- Upper support of an upright hinge shaft on a saw's cabinet. A long swing arm turns on the shaft below it.
- Datum: the shaft's axis, and the top of the arm's bearing washer as z = 0. The part stands above this.
- The shaft is 19.99 mm in diameter. It is lowered in from above once the arm is in place, and must not turn afterwards.
- The cabinet's wall is vertical, with its face 74 mm from the axis. It has two 11 mm holes, 14 mm to either side of the axis and at z = 12.5 mm. They can be reached from inside the cabinet.
- Load: 2.8 kN, level, in a direction that changes as the arm swings (500 N x 1366 mm, shared with a lower support 244 mm away).
- The shaft must stand parallel to the wall.
- Indoors, wood dust. 600 a year.

The load reaches the wall over a lever of 74 mm, so the support is a solid block without welds. Its outline is flat, and laser cutting it from 25 mm mild steel plate gives the shape at once. The bore is then reamed and the foot milled parallel to it, since this face sets the shaft upright.

The block is 52 mm wide and rounded at its nose, with 16 mm of metal beside the bore. Over 25 mm of height the shaft presses with 2.8 kN / (20 x 25 mm²), or 5.6 MPa.

Two M10 threads, 25 mm deep, enter from the foot, so the bolts go in from inside the cabinet. They lie 28 mm apart. If the whole load pushed along the wall, one bolt would take 2.8 kN x 74 / 28 = 7.4 kN, about 130 MPa.

The bore goes right through so that the shaft can be dropped in. An M8 hole from the side meets it, for a set screw that keeps the shaft from turning.

CAD program (CadQuery, mm):

```python
"""Pivot block."""

import cadquery as cq

CAB_X = 296
ARM_PIVOT = (-370, -272)
BLOCK_H = 25
BLOCK_REACH = -CAB_X - ARM_PIVOT[0]


def tapped(d, depth):
    """Blind threads; the core hole goes two pitches further."""
    core_end = depth + 2 * PITCH[d]
    return (
        cq.Workplane("XY")
        .polyline([
            (0, 0),
            (0, d / 2),
            (-depth, d / 2),
            (-depth, CORE[d] / 2),
            (-core_end, CORE[d] / 2),
            (-core_end - 0.3 * CORE[d], 0),  # the drill's point
        ])
        .close()
        .revolve(360, (0, 0), (1, 0))
    )


PITCH = {10: 1.5}
CORE = {10: 8.5}
BLOCK_THREADS = [(i * 14, BLOCK_H / 2) for i in (-1, 1)]


def pivot_lug():
    lug = (
        cq.Workplane("XY", origin=(-26, 0, 0))
        .box(BLOCK_REACH + 26, 52, BLOCK_H, centered=(False, True, False))
        .edges("|Z and <X")
        .fillet(24)
        .cut(cq.Workplane("XY").circle(20 / 2).extrude(BLOCK_H))
    )
    for y, z in BLOCK_THREADS:
        lug = lug.cut(tapped(10, 25).translate((BLOCK_REACH, y, z)))
    return lug


def make_pivot_block():
    cross_hole = cq.Workplane("XZ", origin=(0, 0, BLOCK_H / 2)).circle(8 / 2).extrude(26)
    return pivot_lug().cut(cross_hole)


result = make_pivot_block()
```
